Slipping is this gear's real job. It passes a toy's drive on to a ridged flange, and lets go when a child holds the wheels.

Datum: the flange's face, with z pointing away from it, on a 2 mm steel shaft. The flange is acetal, 7 mm across, and has six radial ridges, 0.6 mm high, from 1.9 to 3.2 mm radius, 1.5 mm wide at the foot and 0.3 at the crest. A coil spring of 4.4 mm outside diameter presses the gear onto them with 1.8 N. The gear must slide back far enough for the ridges to pass.

It is driven by a 10-tooth pinion, module 0.5, 20 degrees, shifted out by 0.3 module, at 11.65 mm centres, whose teeth reach from z = -0.45 to 3.05. At 3.05 a larger gear's face begins. That gear is one piece with the pinion and can float 0.2 mm either way; the shaft with its flange can float 0.3 mm toward it. Ratio 3.6:1. It should slip near 11 mN m. Greased, 100,000 a year.

The ratio asks for 36 teeth, and the room for a thin wheel. I make it 2.1 mm thick. Pressed home it ends near z = 2.15, and after sliding back 0.6 mm it still clears the next gear by 0.3, with both in their nominal places. The floats can take 0.3 + 0.2 = 0.5 mm, so at worst the wheel touches that gear and pushes it back 0.2 mm. The gear has 0.4 mm to give, so the ridges still pass, but the two rub while the clutch slips.

Six grooves in the front face take the ridges, with 0.04 mm to spare. They copy the ridges' 45 degree flanks, so torque pushes the wheel back against the spring. The slip torque depends on friction and has to be measured.

Acetal slides well on the steel shaft, and it moulds teeth and grooves in one shot. On the flange, which is acetal too, it rubs and wears more, so the grease matters there. At 11 mN m the teeth carry only 11 / 9 = 1.2 N. The bore is 2.15 mm, so the wheel can slide. A hub 8 mm across stays at full thickness behind the grooves and gives the spring its seat; between hub and rim the wheel is thinned by 0.7 mm.

The part in CadQuery (millimetres):

```python
"""Clutch wheel. Here the flange's face lies at z = 11.05 and z points toward it, the reverse of the brief's z."""

import math
import cadquery as cq

MODULE = 0.5
PRESSURE = 20
PINION_SHIFT = 0.3
BACKLASH = 0.06
CLUTCH_WHEEL = 36
SHAFT_D = 2
SHAFT_PLAY = 0.15
CLUTCH_X = (8.9, 11)
DOG_D = 7
DOG_H = 0.6
DOGS = 6


def polar(start, length, angle):
    return start[0] + length * math.cos(math.radians(angle)), start[1] + length * math.sin(math.radians(angle))


def shift(teeth):
    return PINION_SHIFT if teeth < 17 else 0


def turned(profile):
    """A solid of revolution about z from (radius, z) corners."""
    return cq.Workplane("XZ").polyline(profile).close().revolve(360, (0, 0, 0), (0, 1, 0))


def gear(teeth, z0, z1):
    """Involute teeth, the first on +x."""
    alpha, r = math.radians(PRESSURE), MODULE * teeth / 2
    base, tip, root = r * math.cos(alpha), r + MODULE * (0.95 + shift(teeth)), r - MODULE * (1.25 - shift(teeth))
    involute = lambda a: math.tan(a) - a
    half = lambda at: math.degrees((math.pi / 2 + 2 * shift(teeth) * math.tan(alpha) - BACKLASH / MODULE) / teeth + involute(alpha) - involute(math.acos(min(base / at, 1))))
    flank = [(root, half(root) - 2 * (teeth < 17)), (r, half(r)), (tip, half(tip))]
    outline = cq.Workplane("XY", origin=(0, 0, z0)).moveTo(*polar((0, 0), root, -flank[0][1]))
    for k in range(teeth):
        rising, falling, following = [[polar((0, 0), at, n * 360 / teeth + s * wide) for at, wide in flank] for n, s in ((k, -1), (k, 1), (k + 1, -1))]
        outline = (
            outline.threePointArc(rising[1], rising[2])
            .lineTo(*falling[2])
            .threePointArc(falling[1], falling[0])
            .lineTo(*following[0])
        )
    return outline.close().extrude(z1 - z0)


def bore(d, z0, z1):
    """A through hole on the axis with a lead-in at each end."""
    return turned([(0, z0 - 1), (d / 2 + 0.2, z0 - 1), (d / 2 + 0.2, z0), (d / 2, z0 + 0.3), (d / 2, z1 - 0.3), (d / 2 + 0.2, z1), (d / 2 + 0.2, z1 + 1), (0, z1 + 1)])


def dish(teeth, face, floor, hub):
    """The recess that thins a wheel to its web."""
    rim = MODULE * teeth / 2 - 2
    return turned([(hub / 2, face), (hub / 2 + 0.1, floor), (rim - 0.1, floor), (rim, face)])


def dogs(play=0.0):
    """The flange's ridges, which point at the wheel; grown by play, they cut its grooves."""
    face, half = CLUTCH_X[1] + 0.05, DOG_H + 0.15 + play
    root, tip = 1.9 - play, DOG_D / 2 - 0.3 + play
    ridge = (
        cq.Workplane("YZ")
        .workplane(offset=root)
        .polyline([(-half, face), (-0.15 - play, face - DOG_H - play), (0.15 + play, face - DOG_H - play), (half, face)])
        .close()
        .extrude(tip - root)
    )
    return [ridge.rotate((0, 0, 0), (0, 0, 1), k * 360 / DOGS) for k in range(DOGS)]


wheel = (
    gear(CLUTCH_WHEEL, *CLUTCH_X)
    .cut(bore(SHAFT_D + SHAFT_PLAY, *CLUTCH_X))
    .cut(dish(CLUTCH_WHEEL, CLUTCH_X[0], CLUTCH_X[0] + 0.7, DOG_D + 1))
)
for groove in dogs(0.04):
    wheel = wheel.cut(groove)

result = wheel
```
